On the 1.0 mm steel shaft of a small servo motor sits the gear that starts the reduction. Measured from the motor's face, the shaft ends at 3.8 mm (its end play lets it sink by 0.1 mm), a fixed pilot ends at 1.5 mm and a fixed roof begins at 4.1 mm; the mating acetal wheel (49 teeth, module 0.3, 20° pressure angle, shift −0.45) runs 9 mm away, between 1.85 and 3.05 mm. The gear must pass a 4.5 mm hole with the motor, carry a stall of 3.3 mN·m, run at up to about 14,000 rpm and never slip; 200,000 a year.

The centre distance settles the teeth: 2 × 9 / 0.3 = 60 in all, less 49, leaves 11. So few would be undercut at 20°, which takes a shift of about 0.35 to avoid; the gear has +0.45, matching the wheel. That brings it to 4.11 mm over the tips, still free to pass the 4.5 mm hole.

It must hold by its bore alone. Brass keeps a press fit where a plastic gear would creep loose, and it cuts cleanly. The blank is turned and drilled from bar, reamed to 0.985 mm for 0.015 mm of interference, then hobbed on that bore so that the teeth run true. About 0.9 mm of metal remains between bore and tooth root.

The length of 2.1 mm fills the shaft from 1.7 to 3.8 mm. It covers the wheel's whole face, and its gap of 0.2 mm to the pilot is twice the shaft's end play: when the shaft sinks, the gear stays 0.1 mm clear. A gear of 2.2 mm would then touch the pilot and rub. A lead-in at the lower end starts it on the shaft.

CAD program (CadQuery, mm):

```python
"""Motor pinion. z = 0 is its lower end, 1.7 mm above the motor's face."""

import math
import cadquery as cq

LEAD_IN = 0.3
STAGE_1 = (0.3, 11, 49, 0.45, 20, 0.025)
PINION_ADDENDUM, WHEEL_ADDENDUM, ROOT_CLEARANCE = 0.9, 1.0, 0.25  # in modules
MOTOR_SHAFT_D = 1.0
PINION_H = 2.1  # up to the shaft's end, and clear of the motor's pilot when the shaft sinks
PINION_BORE = MOTOR_SHAFT_D - 0.015


def toothed(stage, teeth, shift, addendum, mate_addendum, phase):
    """An involute spur gear's outline, a tooth centred at the phase angle. Each root is one full round, tangent to both flanks."""
    module, alpha, thinning = stage[0], math.radians(stage[4]), stage[5]
    pitch_r = module * teeth / 2
    base_r, tip_r = pitch_r * math.cos(alpha), pitch_r + module * (addendum + shift)
    root_r = pitch_r - module * (mate_addendum + ROOT_CLEARANCE - shift)
    at_pitch = (math.pi / 2 + 2 * shift * math.tan(alpha) - thinning / module) / teeth

    def roll(r):
        return math.acos(min(base_r / r, 1))

    def half_tooth(r):
        return at_pitch + math.tan(alpha) - alpha - math.tan(roll(r)) + roll(r)

    def flank(r, tooth, side):
        angle = math.radians(phase + 360 * tooth / teeth) + side * half_tooth(r)
        return r * math.cos(angle), r * math.sin(angle)

    def bottom(r):
        """The radius down to which a round reaches that leaves the flanks at r."""
        half_gap = math.pi / teeth - half_tooth(r)
        return r * (math.cos(half_gap) - math.sin(half_gap) * math.tan(math.pi / 4 - (half_gap + roll(r)) / 2))

    blend_r = next(r for r in (root_r + k * module / 100 for k in range(100)) if bottom(r) >= root_r)
    radii = [blend_r + (tip_r - blend_r) * (k / 6) ** 2 for k in range(7)]
    outline = cq.Workplane("XY").moveTo(*flank(blend_r, 0, -1))
    for k in range(teeth):
        outline = (
            outline.spline([flank(r, k, -1) for r in radii[1:]], includeCurrent=True)
            .lineTo(*flank(tip_r, k, 1))
            .spline([flank(r, k, 1) for r in radii[-2::-1]], includeCurrent=True)
            .threePointArc(flank(bottom(blend_r), k + 0.5, 0), flank(blend_r, k + 1, -1))
        )
    return outline.close()


gear = toothed(STAGE_1, STAGE_1[1], STAGE_1[3], PINION_ADDENDUM, WHEEL_ADDENDUM, 0).extrude(PINION_H)

# A bore with a lead-in at its mouth
result = (
    gear.faces("<Z")
    .workplane(origin=(0, 0, 0))
    .cskHole(PINION_BORE, PINION_BORE + 2 * LEAD_IN, 90)
)
```
